Four of these parts, spaced evenly round the neck of a steel grinder cup, pull its lid down when the lid is turned clockwise and hold it there against vibration. Heights count from the closed lid's rim: the neck has an outside radius of 51.5 mm and is straight from 2.6 to 22 mm, the lid's skirt has an inside radius of 53.8 mm, and the skirt's four tabs, each 12 degrees long, reach in to radius 51.8 mm with their top edges at 9 mm when shut. The tabs must drop freely between the parts, start at least 2 mm high, end against a stop, and load each part with 39 N upward and 14 N sideways; yearly demand is 80,000.

Only 2.3 mm lies between neck and skirt, so the ramp is a curved plate of 2 mm stainless 304, laser welded to the neck. That leaves 0.3 mm to the skirt and a 1.7 mm hook over each tab.

All the work is done by its lower edge. A slope over 32 degrees drops from 12 to 9 mm and draws the tab down 3 mm. A level land of 14 degrees follows, where the upward load has no tendency to turn the lid back. The last 8 degrees reach down to 3 mm as the stop.

The plate spans 54 degrees in all. The 36 degree gap to the next one leaves 24 degrees of freedom for a 12 degree tab, so the lid drops in without careful aim. The upper edge is at 19 mm, which leaves at least 7 mm of steel above the slope.

Blanking cuts the whole outline, with 1 mm corners, and one forming stroke adds the curve.

The part in CadQuery (millimetres):

```python
"""Cup ramp. Stop, land and slope along its lower edge; its face guides the lid's skirt."""

from math import radians, sin
import cadquery as cq

CUP_D = 110
NECK_D = 103
LOCK_T = 2
RAMP_CORNER = 1
LOCK_Z, LAND_Z, ENTRY_Z, RAMP_TOP = 3, 9, 12, 19  # above the lid's rim
STOP_ARC = 8
LAND_ARC = 14
SLOPE_ARC = 32
RAMP_ARC = STOP_ARC + LAND_ARC + SLOPE_ARC


def curved_plate(r, top, arc):
    """Sheet of the lock, formed to the inside radius r; its middle lies on x."""
    return (
        cq.Workplane("XZ")
        .moveTo(r, LOCK_Z)
        .rect(LOCK_T, top - LOCK_Z, centered=False)
        .revolve(arc, (0, 0, 0), (0, 1, 0))
        .rotate((0, 0, 0), (0, 0, 1), -arc / 2)
    )


half = (NECK_D + LOCK_T) / 2 * sin(radians(SLOPE_ARC / 2))
slope = (
    cq.Workplane("YZ")
    .polyline([(-half, LAND_Z), (3 * half, LAND_Z), (3 * half, 2 * ENTRY_Z - LAND_Z)])
    .close()
    .extrude(CUP_D)
    .rotate((0, 0, 0), (0, 0, 1), (RAMP_ARC - SLOPE_ARC) / 2)
)
ramp = (
    curved_plate(NECK_D / 2, RAMP_TOP, RAMP_ARC)
    .cut(curved_plate(NECK_D / 2, LAND_Z, RAMP_ARC).rotate((0, 0, 0), (0, 0, 1), STOP_ARC))
    .cut(slope)
    .edges()
    .filter(lambda edge: edge.Length() < 1.2 * LOCK_T)
    .fillet(RAMP_CORNER)
)

result = ramp
```
